To close a small quadcopter's slide-in battery case for good, 300,000 a year, this cover goes on an ABS tray whose rim, 1.15 mm thick at the front, is the datum: 30.7 mm long, 22.9 mm wide at the front, 23.4 mm wide 26 mm further back and 25.4 mm behind that. The bay it slides into has its roof between 1.1 mm (front) and 1.35 mm (mouth) above the rim, with a central groove at least 1.2 mm wide and about 1.35 mm deeper, and the case must lie in it without rattling and refuse to enter upside down. Inside, the cell's thick part starts 4.5 mm from the front, 0.55 mm below the rim, and a socket 4.6 mm wide and 3 mm long, 6 mm off centre at the front, is pushed rearward whenever the pack is plugged in. The bay's mouth is 8.9 mm high, and the middle of its floor there is a springy catch, rooted 10 mm further in.

A flat ABS plate, 0.95 mm thick, fits under the lowest part of the roof and welds to the tray by ultrasound, being of the same plastic. Nobody should open a lithium pack, so there are no screws or clips. A plate that lay flat on the flat rim would have nothing to start the melt, and such a weld is weak and uneven. So the underside has an energy director: a 90° ridge 0.25 mm high, 0.58 mm outside the rim's inner edge, all along the rim except over the socket. Its melt leaves the lid about 0.05 mm higher, which still clears the roof, and the rib on top is drawn that much lower.

A rib 1.1 mm wide runs along its top and follows the groove's slope, 0.05 mm below the groove's roof once the lid is welded. That holds the pack down. With the pack upturned, the rib stops it at the mouth: over the rib the case is 9.55 mm high at its front, 0.65 mm too much, and the rib's square end butts against the catch. If the catch is pressed down, the rib still jams at the catch's root, 10 mm in and well short of the plug.

Underneath, lips 1.15 mm thick and 1.2 mm deep locate the lid inside the tray's walls. At the front they keep to the first 4.4 mm, because further back the cell leaves only 0.55 mm. Alone, these would hold the rear end badly: it could swing about 0.4 mm to either side before a lip touched the cell, and the bay leaves 0.1 mm. So two more such lips stand in the rear corners, where the tray is 23.1 mm wide inside and the cell 20 mm: 1.9 mm long, and 0.1 mm off the side and rear walls. A rib 2 mm deep stands 0.1 mm behind the socket and takes the push of plugging in, which would otherwise reach the soldered joints. Everything draws up or down, so the mould needs no slide. The lips and ribs are up to 2 mm deep, and with upright sides they would drag in the mould, so they have 0.6° of draft toward their tips.

CAD program (build123d, mm):

```python
"""Battery lid. The tray's rim is at z = 10 and the front of the case at y = -10.9; +y runs rearward, to the bay's mouth."""

from math import radians, tan
from build123d import *

WALL = 0.95
DRAFT = 0.6
SLOPE = tan(radians(DRAFT))
GAP = 0.1
END_Y = 15.3
PLATE_Z = 11.4
BELLY_X = 12.9
BELLY_FRONT = -15
BELLY_Z = 1.5
BAY_X, BAY_Z, BAY_FRONT = 11.8, (BELLY_Z + WALL, PLATE_Z - 0.05), BELLY_FRONT + 1.1  # at the mouth
SPINE_W, SPINE_H = 1.1, 1.35  # a rib on the pack's lid, in a groove of the bay's roof: holds the pack down, and lets it in one way up only
PACK_FRONT, PACK_REAR, PACK_LID_Z, PACK_WALL, LID_LIP = -10.9, 19.8, 10, 1.15, 1.15
CELL_Y = -9.55
SUPPLY_X = 6
SUPPLY_SOCKET = (4.6, 3, 2.6)
MELT_H, MELT_RISE = 0.25, 0.05  # the energy director's height, and how much higher its melt leaves the lid


def drafted(x0, x1, y0, y1, depth, draft=DRAFT):
    """A block under the plate that has these sides at the plate and narrows toward its tip."""
    w, length, k = x1 - x0, y1 - y0, depth * tan(radians(draft))
    return Solid.make_wedge(w, depth, length, k, k, w - k, length - k, Plane((x0, y0, PACK_LID_Z), x_dir=(1, 0, 0), z_dir=(0, 1, 0)))


def spine(play, front, rear):
    """The lid's rib, lower by the play than the roof of the bay's groove and on the same slope; it narrows toward its top."""
    foot, rims = PACK_LID_Z + WALL, []
    for y, inward in ((front, 1), (rear, -1)):
        x, z = SPINE_W / 2, BAY_Z[1] + SPINE_H - (END_Y - y) * SLOPE - play
        lean = (z - foot) * SLOPE
        rims.append([(-x, y, foot), (x, y, foot), (x - lean, y + inward * lean, z), (lean - x, y + inward * lean, z)])
    return Solid.make_loft([Wire.make_polygon(rim) for rim in rims], ruled=True)


def pack_plan(z):
    """The pack follows the bay's taper."""
    front, mouth = (BAY_X - GAP - (END_Y - y) * SLOPE for y in (PACK_FRONT, END_Y))
    side = [(front, PACK_FRONT), (mouth, END_Y + 0.05), (BELLY_X - 0.2, END_Y + 0.05), (BELLY_X - 0.2, PACK_REAR)]
    with BuildSketch(Plane.XY.offset(z)) as plan:
        Polygon(*side, *[(-x, y) for x, y in reversed(side)], align=None)
        fillet(plan.vertices().group_by(Axis.Y)[0], 0.9)
        fillet(plan.vertices().group_by(Axis.Y)[-1], 0.5)
    return plan.sketch


def pack_half():
    """Half the width inside the pack, where it lies in the bay."""
    return BAY_X - GAP - (END_Y - PACK_FRONT) * SLOPE - PACK_WALL


x, front = pack_half() - GAP, PACK_FRONT + PACK_WALL + GAP
rear_x, rear = BELLY_X - 0.2 - PACK_WALL - GAP, PACK_REAR - PACK_WALL - GAP  # in the tray's wider rear corners

# middle lines of the energy director, which keeps off the socket
edge, ear = pack_half() + PACK_WALL / 2, BELLY_X - 0.2 - PACK_WALL / 2
ahead, step, behind = PACK_FRONT + PACK_WALL / 2, END_Y + 0.05 + PACK_WALL / 2, PACK_REAR - PACK_WALL / 2
stop = SUPPLY_SOCKET[0] / 2 + 0.6
sides = [(edge, edge, ahead, step), (edge, ear, step, step), (ear, ear, step, behind)]
runs = [(-edge, SUPPLY_X - stop, ahead, ahead), (SUPPLY_X + stop, edge, ahead, ahead), (-ear, ear, behind, behind)]
runs += [*sides, *[(-x1, -x0, y0, y1) for x0, x1, y0, y1 in sides]]
half = MELT_H + 0.01  # leaves the crest 0.02 mm wide
with BuildPart() as part:
    extrude(pack_plan(PACK_LID_Z), amount=WALL, dir=(0, 0, 1))
    add(spine(GAP / 2 + MELT_RISE, PACK_FRONT, END_Y))
    # lips that locate it in the tray, and a rib behind the socket
    lips = [(-x, SUPPLY_X - 4, front, front + LID_LIP), (-x, LID_LIP - x, front, CELL_Y + 3), (x - LID_LIP, x, front, CELL_Y + 3)]
    lips += [(-rear_x, LID_LIP - rear_x, rear - 1.9, rear), (rear_x - LID_LIP, rear_x, rear - 1.9, rear)]
    add([drafted(*lip, 1.2) for lip in lips])
    back = PACK_FRONT + SUPPLY_SOCKET[1] + GAP
    add(drafted(SUPPLY_X - 2, SUPPLY_X + 2, back, back + LID_LIP, 2))
    # energy director, which starts the weld
    add([drafted(x0 - half, x1 + half, y0 - half, y1 + half, MELT_H, 45) for x0, x1, y0, y1 in runs])

result = part.part
```
